The undriven end of a robot vacuum's roller needs a support that comes out downwards with the roller when the owner clears hair. Measured from the roller's axis, the chamber is an arch of 19.5 mm radius, open below, and a removable cover closes it with its flat upper face 14.3 mm under the axis. Along the axis, zero is the plane beside the roller's felt ring, which is 28 mm across and ends 0.2 mm short of it. An 8 × 16 × 5 mm ball bearing sits from 0.9 to 5.9 mm outboard, and the roller's 10.2 mm shoulder reaches it from inside. A rib on the cover stands 7.2 mm outboard and takes the end thrust. The roller's shaft reaches 5.6 mm into the drive at its other end, so with the cover off the roller must first slide that far outboard; the chamber is free to about 13 mm. Peak load is about 6 N at 1,050 rpm, with hair and dust on the roller's side. 100,000 a year will be made.

The chamber itself can locate this part, so it needs no screws. It is a round block of 38.7 mm, with 0.15 mm of play in the arch, and its flat underside rests on the cover. That flat also stops it from turning. With the cover off, it slides 5.6 mm outboard with the roller, to 12.6 mm and so still inside the chamber; that frees the shaft from the drive, and both drop out together.

Glass-filled nylon keeps the bearing's press fit, which is 15.92 mm for a 16 mm ring. A 0.9 mm lip on the roller's side sets the bearing's depth, and a 13.4 mm hole passes the shoulder.

A solid block would sink and go out of round, so I mould a cup: a 2 mm floor toward the roller, which also gives the felt a plain face to run beside, a 2 mm rim, and a ring round the bearing. The cup opens outboard. It is 7 mm deep and stops 0.2 mm short of the rib, which then holds the roller in place endways.

CAD program (CadQuery, mm):

```python
"""Idle block."""

import math

import cadquery as cq

DRAFT = 0.6
ROOT = 0.8
HEAD_FLOOR = 4
ROLLER = (-139, 18.3)
CHAMBER_R = 19.5
BEARING_D = 16
BEARING_W = 5
BEARING_LIP = 0.9
PRESS = 0.08  # interference of the mouldings' press fits
CASE_WALL = 2


def turned(*profile, plane="XZ"):
    """A solid of revolution about z through (radius, z) corners."""
    return cq.Workplane(plane).polyline(profile).close().revolve()


def drafted(r, foot, z0, z1):
    """A disc cut off at y = foot, of true size at z0, that narrows toward z1."""
    inset = abs(z1 - z0) * math.tan(math.radians(DRAFT))
    disc = turned((0, z0), (-r, z0), (inset - r, z1), (0, z1), plane="YZ")
    side = (
        cq.Workplane("YZ")
        .polyline([(foot, z0), (30, z0), (30, z1), (foot + inset, z1)])
        .close()
        .extrude(30, both=True)
    )
    return disc.intersect(side)


foot = HEAD_FLOOR - ROLLER[1]
block = drafted(CHAMBER_R - 0.15, foot, 0, 7).faces(">Z").edges().fillet(ROOT)

# the pocket, with its floor and upright corners rounded
block = block.cut(drafted(CHAMBER_R - 2.15, foot + 2, 7, CASE_WALL))
block = block.edges(
    cq.selectors.BoxSelector((-13, -13, CASE_WALL - 0.1), (13, 13, 6))
).fillet(CASE_WALL / 2)

# the bearing seat
top, r = BEARING_LIP + BEARING_W, (BEARING_D - PRESS) / 2
seat_r = (BEARING_D + 3.6) / 2
seat_root = seat_r + (top - 1) * math.tan(math.radians(DRAFT))
block = block.union(turned((0, 1), (seat_root, 1), (seat_r, top), (0, top)))
block = block.cut(
    turned(
        (0, -1),
        (6.7, -1),
        (6.7, BEARING_LIP),
        (r, BEARING_LIP),
        (r, top - 0.4),
        (r + 0.4, top),
        (0, top),
    )
)
block = block.edges(
    cq.selectors.BoxSelector(
        (-10, -10, CASE_WALL - 0.1), (10, 10, CASE_WALL + 0.1), boundingbox=True
    )
).fillet(ROOT)

result = block
```
